This part is the foot of a small table clock and carries everything else. One is needed. Positions are x, y in mm from the centre of the clock's bowl.

- A 3 mm chassis floor lies on top, held by M3 screws from below at (-41, ±56.5).
- A controller case is held by M3 screws from below at (-85.7, -68.7) and (-59.7, -68.7).
- Two M4 screws come down from above at (-1.5, ±55.5) and pull up with about 40 N each. They end 2.5 mm below the floor's underside and must undo from above alone.
- Two M2 screws do the same at (16, -66) and (46.5, -58.4), ending up to 3.4 mm down.
- Nuts and screw ends hang up to 3.5 mm below the chassis floor, anywhere within x -60 to 28, y ±47.5.
- Nothing may scratch the table.
- Plan size: 170 x 170 mm at most.
- Dry room; the clock must stay light.

The hanging screw ends settle the thickness. They need 3.5 mm, so I take 4 mm plywood and cut a 92 x 96 mm window round them, which also saves weight. Laser cutting suits a single flat piece, and only the four countersunk holes need a drill.

The four M3 heads sink into 90° countersinks 7.1 mm wide. Those are 1.95 mm deep and leave 2 mm of wood under the clamp load.

The M4 screws need nuts that can't turn or drop. I cut hexagons 7.2 mm over the flats, 0.2 mm more than the nut, so a thin nut can be glued in flush with the top and the screw works from above. Between hexagon and window 3.9 mm of plywood remains. The M2 screws get square nuts in 4.2 mm square holes, which stop them turning but don't hold them once a screw is out. So these nuts must be glued in flush with the top too, or they drop out and the screws can't go back from above.

The outline is 149 x 146 mm, which takes in every screw.

The part in CadQuery (millimetres):

```python
"""Base."""

import math

import cadquery as cq

PLY = 4
PLAY = 0.2  # the nut holes are this much wider than their nuts
M3_HOLE = 3.2
M4_FLATS = 7
M3_SINK = 7.1
BASE_X, BASE_Y = (-97, 52), (-76, 70)
BASE_WINDOW, BASE_WINDOW_X = (92, 96), -16  # room for the nuts under the chassis floor
FOOT_SCREW_X = -41
FOOT_SCREW_Y = 56.5
MARK_HOLE, MARK_D = (49, -40), 1.5
TRAY_X = -1.5
TIE_Y = 55.5
SQUARE_NUT = (4, 4, 1.2)  # DIN 562 M2: length, width and height
CONTROLLER_AT = (-71.7, -66.3, 11)
CASE_SCREWS = [(-14, -2.4), (12, -2.4)]
CHARGER_AT = (30.5, -67, 12)
CHARGER_HOLE = (16, 8.6)
STAND_SCREW = (-14.5, 1)
SIDES = (-1, 1)
FOOT_SCREWS = [(FOOT_SCREW_X, side * FOOT_SCREW_Y) for side in SIDES]
TIE_SCREWS = [(TRAY_X, side * TIE_Y) for side in SIDES]
CASE_BOLTS = [(CONTROLLER_AT[0] + x, CONTROLLER_AT[1] + y) for x, y in CASE_SCREWS]
STAND_BOLTS = [(CHARGER_AT[0] + x, CHARGER_AT[1] + y) for x, y in (STAND_SCREW, CHARGER_HOLE)]

window = (
    cq.Workplane("XY")
    .center(BASE_WINDOW_X, 0)
    .rect(*BASE_WINDOW)
    .extrude(PLY)
    .edges("|Z")
    .fillet(4)
)

base = (
    cq.Workplane("XY")
    .box(BASE_X[1] - BASE_X[0], BASE_Y[1] - BASE_Y[0], PLY, centered=False)
    .translate((BASE_X[0], BASE_Y[0], 0))
    .cut(window)
    .pushPoints(TIE_SCREWS)
    .polygon(6, (M4_FLATS + PLAY) / math.cos(math.pi / 6))  # keeps the nut from turning, so that its screw undoes from above
    .cutBlind(PLY)
    .pushPoints(STAND_BOLTS)
    .rect(SQUARE_NUT[0] + PLAY, SQUARE_NUT[1] + PLAY)  # keeps the nut from turning; glue holds it in
    .cutBlind(PLY)
    .pushPoints([MARK_HOLE])
    .circle(MARK_D / 2)
    .cutBlind(PLY)
)

# the screws are sunk from below; the YX plane looks down and swaps x and y
base = (
    base.copyWorkplane(cq.Workplane("YX"))
    .pushPoints([(y, x) for x, y in FOOT_SCREWS + CASE_BOLTS])
    .cskHole(M3_HOLE, M3_SINK, 90)
)

result = base
```
